An egg-shaped housing stands on four posts. Its rear dome is fixed; its front hood, with a litter drum inside, slides off forward along the drum's axis. This part is the piece of shell underneath that joins dome and posts and receives the hood.

Datum: the drum's axis at the dome's front edge; y forward along the axis, which rises 13° to the front, z upward and square to it.
- Flush with a shell of radius 267 at y = 0 that widens forward by 3° and narrows behind as a half ellipsoid 312 deep. It fills an opening from y = -32 to 165, 320 wide at y = 0 and narrowing by 3° a side both ways.
- Post seats at (±145, -17, -235) and (±107, 127, -264), each with a 3.5 mm screw from below.
- Four 2.9 mm screws from the dome at y = -43, 146.5° and 153° from the top on each side.
- A waste chute 202 wide rises behind y = -10.
- The hood rests inside near the front posts, with up to 115 N a side.
- Seats for the hood's catch at (±11, 143, -263) and for a contact socket at (-42 ± 10, 148, -260).
- The socket's lead, 2.5 mm thick, comes up through the floor at x = -46, y = 20 and must stay clear of the drum.
- Inside, a drum flange of radius 252 turns at y = 0 to 7.5.
- The dome carries up to 135 N, 200 mm behind its screws. Its belly also lies on a saddle of the base, 70 wide, at y = -215, z = -194.

The cradle continues the housing's skin, so it is moulded in ABS 3 mm thick, with 0.6 mm seams to dome and hood.

The chute takes the middle of its rear edge. What remains is a U whose two arms reach back beside the chute to the dome. Each arm ends in a lap that lies inside the dome's wall and takes two screws. The saddle bears the dome's load once the belly touches it. Until then the load bends these arms, so two ribs on each run 116 mm forward, past the notch. They stand 8 mm above the wall and stay about 4 mm clear of the turning flange.

Between two further ribs at x = ±95 the floor is 4.5 mm thick, under the catch and the socket. Bosses reach down to the four post seats, so the hood's load passes almost straight into the front posts. A small rib supports the catch's tail.

The mould parts along the shell and steps up under the laps. Their pilot holes are drilled, since they lie across the pull.

The model, in build123d:

```python
"""Cradle."""

from functools import cache
from math import acos, atan, cos, degrees, radians, sqrt, tan
from build123d import *

WALL = 3
DRAFT, FINE_DRAFT, SHUT_DRAFT = 1, 0.6, 3  # the last where the halves of a mould shut on each other
SEAM = 0.6
SMALL, LARGE, TINY, STOUT = 2.9, 3.5, 2.2, 5  # thread-forming screws
PILOT = {TINY: 1.7, SMALL: 2.3, LARGE: 2.7, STOUT: 4.3}
BOSS = {TINY: 4.8, SMALL: 6, LARGE: 7.2}
POST_PLACES = [(147, -14), (157, 130)]  # where they meet the housing: angle from its top, and s
POST_SEAT = 12
SENSOR_HOLES = 20
TILT, SEAM_CENTRE = 13, (0, -18, 465)
SHELL_R, DOME_DEPTH, FLARE, CAP_R = 267, 312, 3, 136  # the dome is an ellipsoid, with a spherical cap round its pole
CUT_X, CUT_S, CUT_R, APRON_S, NOTCH_X, NOTCH_S = 160, 165, 16, -32, 103, (-176, 0)  # the opening over the cradle and the chute
LAP_X, LAP_W, CRADLE_RIB_X, APRON_RIB_X, APRON_RIB_L = 132, 48, 95, (116, 132), 116
HOOD_LEAD = (-46, 20)
LEAF_W = 36
LEAF_T = 0.8
LEAF_TAIL = 11
LEAF_REACH = 28
LEAF_NOSE = 6
LEAF_HOLES = 22
LEAF_BITE = 2.8
RIDGE_V = -266
APRON_SUNK = 0.15  # screw heads under the skin
CONTACT_X = 42
CONTACT_V = -258
CONTACT_S = 160
FLIP = Rot(180, 0, 0)
LEVEL = Pos(SEAM_CENTRE)
TILTED = LEVEL * Rot(TILT, 0, 0)
ALONG_Y = Plane((0, 0, 0), x_dir=(-1, 0, 0), z_dir=(0, 1, 0)).location
GLOBE = TILTED * ALONG_Y


def slope(angle):
    return tan(radians(angle))


def shell_radius(s):
    return SHELL_R + s * slope(FLARE) if s >= 0 else SHELL_R * sqrt(1 - (s / DOME_DEPTH) ** 2)


def dome_s(r, inset=0):
    wide, deep = SHELL_R - inset, DOME_DEPTH - inset
    if r >= CAP_R:
        return -deep * sqrt(1 - (r / wide) ** 2)
    centre = -dome_s(CAP_R, inset) * (wide / deep) ** 2
    return dome_s(CAP_R, inset) + centre - sqrt(centre ** 2 + CAP_R ** 2 - r ** 2)


def on_wall(radius, angle, s):
    """A place on a wall of revolution, z outward; the angle runs clockwise from the top, seen from the front."""
    lean = degrees(atan(radius(s + 0.5) - radius(s - 0.5)))
    return Rot(0, 0, -angle) * Pos(0, radius(s), s) * Rot(-90 - lean, 0, 0)


def pair(place, apart):
    return [place * Pos(side * apart / 2, 0, 0) for side in (-1, 1)]


def moved(frame, places):
    return [frame * place for place in places]


POST_TOPS = [GLOBE * on_wall(shell_radius, side * angle, s) for angle, s in POST_PLACES for side in (-1, 1)]
POSTS = [top.position - (0, 0, POST_SEAT) for top in POST_TOPS]
POST_SEATS = [Pos(post) * Rot(TILT, 0, 0) * FLIP for post in POSTS]
APRON_SCREWS = [on_wall(shell_radius, side * angle, APRON_S - 11) * Pos(0, 0, -APRON_SUNK) for side in (1, -1) for angle in (146.5, 153)]
HOOD_CATCH = Pos(0, CUT_S + WALL + 0.1 + LEAF_BITE + LEAF_T * slope(22.5) / 2 - LEAF_REACH, RIDGE_V - LEAF_BITE + LEAF_NOSE)
HOOD_SOCKET = Pos(-CONTACT_X, CONTACT_S - 12, CONTACT_V - 2)


def block(width, length, z0, z1, at=(0, 0), corner=0, draft=DRAFT):
    """A block that starts on its rectangle at z0 and narrows toward z1."""
    height = abs(z1 - z0)
    more = max(-height * slope(draft), 0)
    wide_end, way = (z0, z1 - z0) if draft >= 0 else (z1, z0 - z1)
    with BuildPart() as body:
        with BuildSketch():
            if corner:
                RectangleRounded(width + 2 * more, length + 2 * more, corner + more)
            else:
                Rectangle(width + 2 * more, length + 2 * more)
        extrude(amount=height, taper=abs(draft))
    return Location((*at, wide_end), (0 if way > 0 else 180, 0, 0)) * body.part


def cone(d, z0, z1, draft=DRAFT):
    """A round body that is d across at z0 and narrows toward z1; a negative draft widens it."""
    return turned([(0, z0), (d / 2, z0), (d / 2 - abs(z1 - z0) * slope(draft), z1), (0, z1)])


def turned(profile):
    """A body of revolution about z, from its (r, z) corners."""
    with BuildPart() as body:
        with BuildSketch(Plane.XZ):
            with BuildLine():
                Polyline(*profile, close=True)
            make_face()
        revolve(axis=Axis.Z)
    return body.part


def prism(plane, corners, start, end):
    """An outline on a plane, drawn straight from start to end along the plane's normal."""
    with BuildPart() as body:
        with BuildSketch(plane.offset(start)):
            with BuildLine():
                Polyline(*corners, close=True)
            make_face()
        extrude(amount=end - start, dir=plane.z_dir)
    return body.part


def boss(size, length):
    """A screw boss whose face is at z = 0 and whose root lies below."""
    return cone(BOSS[size], 0, -length, -FINE_DRAFT)


def pilot(size, depth):
    return cone(PILOT[size], 0, -depth, FINE_DRAFT)


def bore(d, depth):
    return cone(d, 0.5, -depth, 0)


@cache
def globe(inset):
    """The solid of dome and hood, its skin moved in by inset; z runs forward along the axis."""
    r = SHELL_R - inset
    half = acos(CAP_R / r) / 2
    with BuildPart() as body:
        with BuildSketch(Plane.XZ):
            with BuildLine():
                ThreePointArc(*[(x, dome_s(x, inset)) for x in (0, CAP_R / 2, CAP_R)])
                Bezier((CAP_R, dome_s(CAP_R, inset)), (r, (inset - DOME_DEPTH) * tan(half)), (r, 0), weights=[1, cos(half), 1])  # an elliptic arc
                Polyline((r, 0), (shell_radius(260) - inset, 260), (0, 260), (0, dome_s(0, inset)))
            make_face()
        revolve(axis=Axis.Z)
    return body.part


@cache
def skin(outer, inner):
    return globe(outer) - globe(inner)


def cutout(less):
    """The opening in dome and hood that the cradle fills; z runs forward along the axis, y up."""
    side = lambda s: CUT_X - less - abs(s) * slope(SHUT_DRAFT)
    corners = [(side(s), s) for s in (APRON_S + less, 0, CUT_S - less)]
    with BuildPart() as opening:
        add(prism(Plane.XZ, corners + [(-x, s) for x, s in corners[::-1]], 180, 300))
        fillet(opening.edges().filter_by(Axis.Y).group_by(Axis.Z)[-1], CUT_R - less)
    return opening.part


def chute_notch(front, corner=0):
    wide = NOTCH_X + (front - NOTCH_S[0]) * slope(SHUT_DRAFT)
    with BuildPart() as notch:
        add(prism(Plane.XZ, [(wide, front), (NOTCH_X, NOTCH_S[0]), (-NOTCH_X, NOTCH_S[0]), (-wide, front)], 170, 300))
        if corner:
            fillet(notch.edges().filter_by(Axis.Y), corner)
    return notch.part


drilled = True

posts = moved(TILTED.inverse(), POST_SEATS)
with BuildPart() as cradle:
    add(ALONG_Y * (skin(0, WALL) & cutout(SEAM)))
    for side in (-1, 1):
        add(ALONG_Y * skin(WALL + 0.05, WALL + 3.6) & block(LAP_W, 24, -180, -300, (side * LAP_X, APRON_S - 9), draft=0))
        add(ALONG_Y * skin(2, WALL + 3.6) & block(LAP_W, 2.4, -180, -300, (side * LAP_X, APRON_S + 1.8), draft=0))
        add(ALONG_Y * skin(2, 11) & block(3, CUT_S - 10, -280, -230, (side * CRADLE_RIB_X, CUT_S / 2 - 1), draft=FINE_DRAFT))
        for x in APRON_RIB_X:  # they carry the dome's moment past the notch
            add(ALONG_Y * skin(2, 11) & block(3, APRON_RIB_L, -280, -200, (side * x, APRON_S + 2 + APRON_RIB_L / 2), draft=FINE_DRAFT))
    add(ALONG_Y * skin(2, WALL + 1.5) & block(2 * CRADLE_RIB_X, CUT_S - 14, -280, -230, (0, CUT_S / 2 - 1), draft=FINE_DRAFT))
    for place in moved(ALONG_Y, APRON_SCREWS):  # bosses, drawn along the mould's pull
        add(Pos((place * Pos(0, 0, -8)).position) * block(13, 6.2, -12, 12) & ALONG_Y * skin(WALL + 2, 10.2))
    for at in [(HOOD_LEAD[0] + x, s) for x in (-2.3, 2.3) for s in (50, 100)]:  # the hood's lead is pushed between these, clear of the drum
        add(block(2, 10, -275, -245, at, draft=FINE_DRAFT) & ALONG_Y * skin(2, 13))
    add(block(LEAF_W, 2.4, HOOD_CATCH.position.Z, -280, (0, HOOD_CATCH.position.Y - LEAF_TAIL + 3), draft=-FINE_DRAFT) & ALONG_Y * globe(2))  # under the catch's tail
    add([ALONG_Y * chute_notch(NOTCH_S[1], 8), Pos(HOOD_LEAD) * cone(12, -250, -280, 0)], mode=Mode.SUBTRACT)
    for seat in posts:
        add(seat * boss(LARGE, 24) - ALONG_Y * globe(1))
        add(seat * pilot(LARGE, 24) - ALONG_Y * globe(1.2), mode=Mode.SUBTRACT)
    for place in pair(HOOD_CATCH, LEAF_HOLES) + pair(HOOD_SOCKET, SENSOR_HOLES):
        add(place * boss(SMALL, 15) & ALONG_Y * globe(2))
        add(place * pilot(SMALL, 15) & ALONG_Y * globe(2.2), mode=Mode.SUBTRACT)
    if drilled:
        with Locations(*moved(ALONG_Y, APRON_SCREWS)):
            add(bore(PILOT[SMALL], 13), mode=Mode.SUBTRACT)

result = cradle.part
```
